- Closes the control cabinet that rides on a drilling machine's swinging carrier.
- Datum: the middle of the door's front face, seen from outside; x to the right, y up, depth behind the face.
- Cabinet front: 625 wide, 690 high, 20 behind the datum face, with lips 22 wide all round for a sponge seal. The seal is to be squeezed to 18.
- Two lift-off hinges beside the left edge, their axis at x = -321.5, at y = -242 and 242.
- Two quarter-turn locks at x = 252.5, y = -252 and 252, and the main switch at x = 167.5, y = -255. Each needs a 22.5 hole in a wall 1 to 4 thick.
- It also carries a small controller and cables inside, about 1 kg. The controller's rail is screwed to two M6 weld bosses, 10 high, on the inside of the face at x = -42.5, y = -42 and 98; the door's earth lead goes to a third at x = -192.5, y = -7.
- Chips, coolant splash, jolts when the carrier meets its stops.
- One per machine: 40 yearly.

A flat sheet of this size would bow between its locks and let the seal leak. The door is therefore a shallow pan: 2 mm DC01, laser-cut and folded back on all four sides. The 2 mm wall also suits the locks and the switch.

Its outline matches the cabinet's 625 x 690 mm. The folds make it 19 deep, so the rim stops 1 mm short of the cabinet and never takes the closing force. Behind the 2 mm face that leaves the 18 mm to which the seal is squeezed. The rim also shields the seal from chips.

At the corners the folded sides end just short of each other, so all four can be bent without tearing and need no welding.

The hinge halves are welded to the left side and the three bosses to the inside of the face, then the door is powder coated, with the bosses' threads and the end of the earth boss masked. It weighs about 7.5 kg, which two hinges 484 mm apart carry easily. The cut edges are brushed to 0.3 mm.

The model, in build123d:

```python
"""Cabinet door, drawn where it hangs on the machine: the middle of its front face lies at (-500, 47.5, 2052).
Seen from outside, right is -Y, up is +Z, and depth runs along +X."""

import math
from build123d import *

CUT = Mode.SUBTRACT
UP = (0, 0, 1)
LEFT = (-1, 0, 0)
RIGHT = (1, 0, 0)
FRONT = (0, -1, 0)
BACK = (0, 1, 0)
SIDES = (-1, 1)
BRUSHED_EDGE = 0.3  # what the deburring brush takes off the cut edges of a cover
SHEET = 2
BUTTON_HOLE = 22.5
CAB_X = (-480, -245)
CAB_Y = (-265, 360)
CAB_Z = (1707, 2397)
CAB_DOOR_DEEP = 19
CAB_FACE = CAB_X[0] - 1 - CAB_DOOR_DEEP
CAB_LOCK_Y, CAB_LOCK_Z, MAIN_SWITCH_AT = -205, (1800, 2304), (-120, 1797)


def about(width, middle=0):
    return middle - width / 2, middle + width / 2


def extent(span):
    return span[1] - span[0]


def mid(span):
    return sum(span) / 2


def seat(point, way, across=None):
    """A place whose z points along way; its x points up, or to the right if z is upright."""
    return Plane(point, across or (RIGHT if abs(way[2]) > 0.99 else UP), way).location


CAB_LOCKS = [seat((CAB_FACE, CAB_LOCK_Y, z), LEFT, FRONT) for z in CAB_LOCK_Z]
MAIN_SWITCH = seat((CAB_FACE, *MAIN_SWITCH_AT), LEFT, FRONT)


def boss(d, zs, *places, mode=Mode.ADD):
    """A cylinder along the z of each place."""
    with Locations(*[place * Pos(Z=mid(zs)) for place in places or [Location()]]):
        Cylinder(d / 2, abs(extent(zs)), mode=mode)


def bore(d, zs, *places):
    boss(d, zs, *places, mode=CUT)


def prism(plane, outline, span, mode=Mode.ADD, r=0):
    """An outline on a plane, extruded from one distance to another along the plane's normal."""
    with BuildSketch(plane.offset(span[0])) as section:
        Polygon(*outline, align=None)
        if r:
            fillet(section.vertices(), r)
    extrude(section.sketch, extent(span), dir=plane.z_dir, mode=mode)


def folded(plane, course, span, thick=SHEET):
    """Folded sheet; the course is its middle line on the plane."""
    with BuildSketch(plane.offset(span[0])) as section:
        with BuildLine():
            FilletPolyline(*course, radius=1.5 * thick)
        trace(line_width=thick)
    extrude(section.sketch, extent(span), dir=plane.z_dir)


def brush(sheet, thick=SHEET):
    """Breaks the cut edges along both faces of a sheet."""
    cut = [face for face in sheet.faces() if math.isclose(min(edge.length for edge in face.edges()), thick, abs_tol=0.001)]
    chamfer([edge for face in cut for edge in face.edges() if edge.length > thick + 0.001], BRUSHED_EDGE)


def pan(face, wide, high, deep):
    """A door, folded back on four sides, with relieved corners. face: the plane of its front, whose z points inward."""
    for across, along, plane in ((wide, high, face), (high, wide, Plane(face.origin, face.y_dir, face.z_dir))):
        edge, section = (across - SHEET) / 2, Plane(plane.origin, plane.x_dir, -plane.y_dir)
        folded(section, [(-edge, deep), (-edge, SHEET / 2), (edge, SHEET / 2), (edge, deep)], about(along - 4 * SHEET))
        for s in SIDES:
            us = about(SHEET, s * edge)
            prism(section, [(us[0], 2.5 * SHEET), (us[1], 2.5 * SHEET), (us[1], deep), (us[0], deep)], about(along - 2 * SHEET - 0.6))


brushed = True

with BuildPart() as door:
    pan(Plane((CAB_FACE, mid(CAB_Y), mid(CAB_Z)), BACK, RIGHT), extent(CAB_Y), extent(CAB_Z), CAB_DOOR_DEEP)
    if brushed:
        brush(door)
    bore(BUTTON_HOLE, about(10), *CAB_LOCKS, MAIN_SWITCH)

result = door.part
```
